Both sides of a robot's forearm are open for belts and motors. One cover design should close either side; that makes 600 a year.

Measure from the casting's rim plane, with x along the forearm from the elbow axis. The rim starts at x 51, about 80 mm high there, grows to 96 mm at x 128, and ends in a nose of 34.5 mm radius round x 250. M3 threads are at (170, ±42.5), 8 mm deep, and at (236, ±29) and (280.5, 0), where they go right through the cheek. On the thinner side that cheek is 7.5 mm, and the wrist turns 1.2 mm behind it, so no screw may come out there.

Belts and pulleys stand up to 9 mm above the rim along the middle, from x 99 to 266. On one side only, a motor 40 mm square also stands out 13 mm, centred at x 115, and four M3 screw heads, 5.5 mm across, stand out 3 mm at (237.8, ±21.2) and (262.3, ±21.2). When the arm folds, the forearm passes between two walls, so stay within 25 mm of the rim. Expect flux, warmth from the motors and hard handling.

One moulding for both sides means a shape that is the same above and below the middle line, with room for the motor that only one side has. ABS in a two-plate mould gives that at 600 a year.

Most of the shell is 12 mm high with a 2.5 mm roof: 9.5 mm inside, over belts and pulleys that need 9. The motor needs 13, so a raised field over the rear half lifts the roof to 18 mm outside and 15.5 inside. Raising the whole cover would only make the nose bulkier.

Five M3 × 16 screws go down through solid pillars that stand on the casting's rim, so tightening them does not bend the roof. Heads sit in tapered recesses 3 mm below the 12 mm face, and 7 mm of thread reaches into the casting, 0.5 mm short of the thinner cheek's inner face. The side walls are about 2.5 mm with a little draft.

The model, in CadQuery:

```python
"""Forearm cover."""

from math import acos, atan2, cos, pi, sin
import cadquery as cq

FOREARM = 250
SIDES = (1, -1)
COVER_WALL = 2.5
CLEAR = 3.4


def both(*points):
    """Each point and its mirror image across the x axis."""
    return [(x, s * y) for x, y in points for s in SIDES]


def wrap(circles, height, inset=0.0):
    """The outline drawn taut, anticlockwise, round circles (x, y, r); a negative r is a hollow bend."""
    rounds = [(x, y, r - inset, r > 0) for x, y, r in circles]
    normals = []
    for (ax, ay, ra, _), (bx, by, rb, _) in zip(rounds, rounds[1:] + rounds[:1]):
        dx, dy = bx - ax, by - ay
        normals.append(atan2(dy, dx) - acos((ra - rb) / (dx**2 + dy**2) ** 0.5))
    arcs = []
    for k, (x, y, r, convex) in enumerate(rounds):
        sweep = (normals[k] - normals[k - 1]) % (2 * pi) - (0 if convex else 2 * pi)
        angles = [normals[k - 1] + sweep * t for t in (0, 0.5, 1)]
        arcs.append([(x + r * cos(a), y + r * sin(a)) for a in angles])
    outline = cq.Workplane("XY", origin=(0, 0, height)).moveTo(*arcs[0][0])
    for arc, after in zip(arcs, arcs[1:]):
        outline = outline.threePointArc(arc[1], arc[2]).lineTo(*after[0])
    return outline.threePointArc(arcs[-1][1], arcs[-1][2]).close().val()


def oblong(x0, x1, y0, y1, r):
    return [(x0 + r, y0 + r, r), (x1 - r, y0 + r, r), (x1 - r, y1 - r, r), (x0 + r, y1 - r, r)]


def mirrored(half):
    """An outline from its circles below the x axis, listed toward +x."""
    return half + [(x, -y, r) for x, y, r in reversed(half) if y]


def slab(circles, stations, radius):
    """A solid through one outline at stations (height, inset), rounded along its top edge."""
    solid = cq.Solid.makeLoft([wrap(circles, h, inset) for h, inset in stations], True)
    return cq.Workplane(obj=solid).faces(">Z").edges().fillet(radius)


FORE_BACK = 51
FORE_COVER = 12
FORE_OUTLINE = mirrored([(FORE_BACK + 7, -33, 7), (70, -121, -80), (128, -8, 40), (164, -18, 30), (228, -134.5, -100), (FOREARM, 0, 34.5)])
FORE_SCREWS = both((170, 42.5), (236, 29)) + [(FOREARM + 30.5, 0)]


def blister(inset):
    """The raised field over the motors."""
    low = oblong(FORE_BACK + 4, 176, -37.5, 37.5, 4)
    high = oblong(FORE_BACK + 9, 158, -32, 32, 4)
    return cq.Workplane(obj=cq.Solid.makeLoft([
        wrap(low, FORE_COVER - 0.6 - inset, inset * 0.5 + inset * 0.6),
        wrap(high, FORE_COVER + 6 - inset, inset * 0.5),
    ], True))


def screw_cones(z, bottom, top, height):
    """A cone at each screw, standing on height z."""
    cone = cq.Solid.makeCone(bottom, top, height, cq.Vector(0, 0, z))
    return cq.Workplane("XY").pushPoints(FORE_SCREWS).eachpoint(lambda loc: cone.moved(loc))


level = FORE_COVER - 3

skin = (
    slab(FORE_OUTLINE, [(0, 0.1), (FORE_COVER, 0.8)], 3.5)
    .union(blister(0))
    .cut(screw_cones(level, 3.3, 4.3, 10))
)
room = (
    slab(FORE_OUTLINE, [(-1, 2.55), (FORE_COVER - COVER_WALL, 3.15)], 1)
    .union(blister(COVER_WALL))
    .cut(screw_cones(-2, 4.2, 5.8, 16))
)

# The screw holes, with draft.
pins = screw_cones(-1, CLEAR / 2 + 0.2, CLEAR / 2, level + 1)

result = skin.cut(room).cut(pins)
```
